- Carries the outer arm of a drone and swings with it when the arm is folded.
- All distances run outward from the split plane, on the arm's axis.
- The fixed half has a fork with a 10.2 mm slot and an upright 5 x 24 mm spring pin, 16 mm off the axis. The fork's cheeks are round about the pin, at 5 mm radius with 3.1 mm fillets at the foot, and beyond the pin the fixed half's face slopes back at 55° as a stop. Swing 110°. The pin's friction here must hold the folded arm.
- The arm is a 40 mm carbon tube starting at 11 mm.
- A hand nut, 47 mm bore, reaches to 25 mm when tight. At 18 to 21 mm it narrows at 30° to 44.2 mm and pulls there toward the fixed half. Loosened, it must slide at least 40 mm outward, stay captive, and not shake loose in flight.
- A 12 mm loom passes through.
- Load: 150 N upward at 460 mm.
- 1,200 a year.

The nut needs something to pull on, a place to park and some drag. All three are round features, so this is a turned 7075 piece with a milled tongue and cable way.

A 30° shoulder drops from the 46.92 mm pilot to 44 mm and matches the nut's throat. Behind it the body stays at 44 mm, so the nut slides back. The cross bolt stands at 74.5 mm and stops it after 46 mm. That sets the length of 85 mm, which also gives the carbon tube a long bond in its 40.2 mm socket.

A groove of 43.6 mm diameter at 14.5 mm holds a 2 mm O-ring. The nut's bore squeezes it by 0.3 mm, and this drag resists vibration. The groove leaves 1.7 mm of wall; 150 N x 445 mm on 2,256 mm³ gives 30 MPa there.

The tongue is 10 mm wide with a 4.98 mm hole, so the spring pin is tight in it and rubs as the arm swings.

The model, in build123d:

```python
"""Fold head. The outer half: the tongue, the shoulder, and the groove of the O-ring, which drags on the sleeve (the hand nut) through all its turns. z = 0 is the split plane, and outward is -z."""

import math
from build123d import *

def tan(degrees):
    return math.tan(math.radians(degrees))


TUBE_D = 40
BOND = 0.2  # glue line, on the diameter
KEY_HOLE = 4.1  # for the M4 cross bolt through head and tube, a close fit that sets the rotor's axis upright
FOLD_ANGLE = 110
PIN_Y = 16
PIN_D = 5
PIN_PRESS = 0.02
KNUCKLE_R = 5
KNUCKLE_FILLET = 3.1
KNUCKLE_ROOM = 7.7
TONGUE_W = 10
FOLD_WALL, FOLD_WAY_D, FOLD_WAY_ROUND = 10, 37, 4  # the end wall and the cables' way through it
SLEEVE_BORE = 47
SLEEVE_PLAY = 0.08
PILOT_D = SLEEVE_BORE - SLEEVE_PLAY
COLLAR_D = 51
GROOVE_D = 43.6
GROOVE_Z = 14.5
GROOVE_W = 2.65
HEAD_L, HEAD_D, HEAD_BOLT = 85, 44, 74.5
CONE_Z, CONE_ANGLE = 21, 30  # the head's shoulder, on which the sleeve pulls
SPOT_D, SPOT_Z = 10, 21.4  # flats under the cross bolt's head and nut
UP = (Align.CENTER, Align.CENTER, Align.MIN)
CUT = Mode.SUBTRACT


def rod(d, z0, z1, mode=Mode.ADD):
    """A cylinder along z, from z0 to z1, at the present locations."""
    with Locations((0, 0, min(z0, z1))):
        Cylinder(d / 2, abs(z1 - z0), align=UP, mode=mode)


def section(profile):
    """Half the section of a round piece, from its (diameter, z) corners; a third number chamfers that corner."""
    with BuildSketch(Plane.XZ) as half:
        Polygon(*[(d / 2, z) for d, z in chamfered(profile)], align=None)
    return half.sketch


def chamfered(profile):
    points = []
    for k, (d, z, *size) in enumerate(profile):
        for d1, z1, *_ in (profile[k - 1], profile[(k + 1) % len(profile)]) if size else ():
            share = size[0] / math.hypot((d1 - d) / 2, z1 - z)
            points.append((d + (d1 - d) * share, z + (z1 - z) * share))
        points += [] if size else [(d, z)]
    return points


def turned(profile):
    with BuildPart() as piece:
        revolve(section(profile), Axis.Z)
    return piece.part


def ring(d, bore, length):
    return turned([(bore, 0), (d, 0), (d, length), (bore, length)])


def fold_socket(length):
    return [(0, KNUCKLE_R), (0, -FOLD_WALL), (TUBE_D + BOND, -FOLD_WALL), (TUBE_D + BOND, -length, 0.5)]


def on_cone(d):
    """How far from the split the head's shoulder has that diameter."""
    return CONE_Z - (d - HEAD_D) / 2 / tan(CONE_ANGLE)


HEAD_PROFILE = [*fold_socket(HEAD_L), (HEAD_D, -HEAD_L, 0.5), (HEAD_D, -CONE_Z), (PILOT_D, -on_cone(PILOT_D)), (PILOT_D, KNUCKLE_R)]


def knuckle_outline():
    """A fold half seen along its pin, as (y, z): the butt face, the knuckle, and the bevel on which the folded arm stops."""
    far = HEAD_L + 10
    with BuildSketch() as outline:
        Polygon((-far, 0), (-far, -far), (PIN_Y + far / tan(FOLD_ANGLE / 2), -far), (PIN_Y, 0), align=None)
        with Locations((PIN_Y, 0)):
            Circle(KNUCKLE_R)
        fillet([outline.vertices().sort_by_distance(corner)[0] for corner in ((PIN_Y + KNUCKLE_R, -KNUCKLE_R, 0), (PIN_Y - KNUCKLE_R, 0, 0))], KNUCKLE_FILLET)
    return outline.sketch


def cable_way_outline():
    with BuildSketch() as outline:
        Circle(FOLD_WAY_D / 2)
        with Locations((0, PIN_Y - KNUCKLE_R)):
            Rectangle(FOLD_WAY_D, FOLD_WAY_D, align=(Align.CENTER, Align.MIN), mode=CUT)
        fillet(outline.vertices().group_by(Axis.Y)[-1], FOLD_WAY_ROUND)
    return outline.sketch


def fold_half(profile, knuckle_w, bolt):
    """The corners of the cables' way are rounded."""
    with BuildPart() as half:
        revolve(section(profile), Axis.Z)
        extrude(Plane.YZ * knuckle_outline(), COLLAR_D, both=True, mode=Mode.INTERSECT)
        extrude(cable_way_outline(), FOLD_WALL, both=True, mode=CUT)
        for side in (1, -1):
            with Locations(Plane((0, PIN_Y, 0), z_dir=(side, 0, 0))):
                rod(2 * KNUCKLE_ROOM, knuckle_w / 2, COLLAR_D, CUT)
                rod(PIN_D - PIN_PRESS, 0, COLLAR_D, CUT)
            with Locations(Plane((0, 0, -bolt), z_dir=(0, side, 0))):
                rod(SPOT_D, SPOT_Z, COLLAR_D, CUT)
                rod(KEY_HOLE, 0, COLLAR_D, CUT)
    return half.part


with BuildPart() as head:
    add(fold_half(HEAD_PROFILE, TONGUE_W, HEAD_BOLT))
    with Locations((0, 0, -GROOVE_Z - GROOVE_W / 2)):
        add(ring(COLLAR_D, GROOVE_D, GROOVE_W), mode=CUT)

result = head.part
```
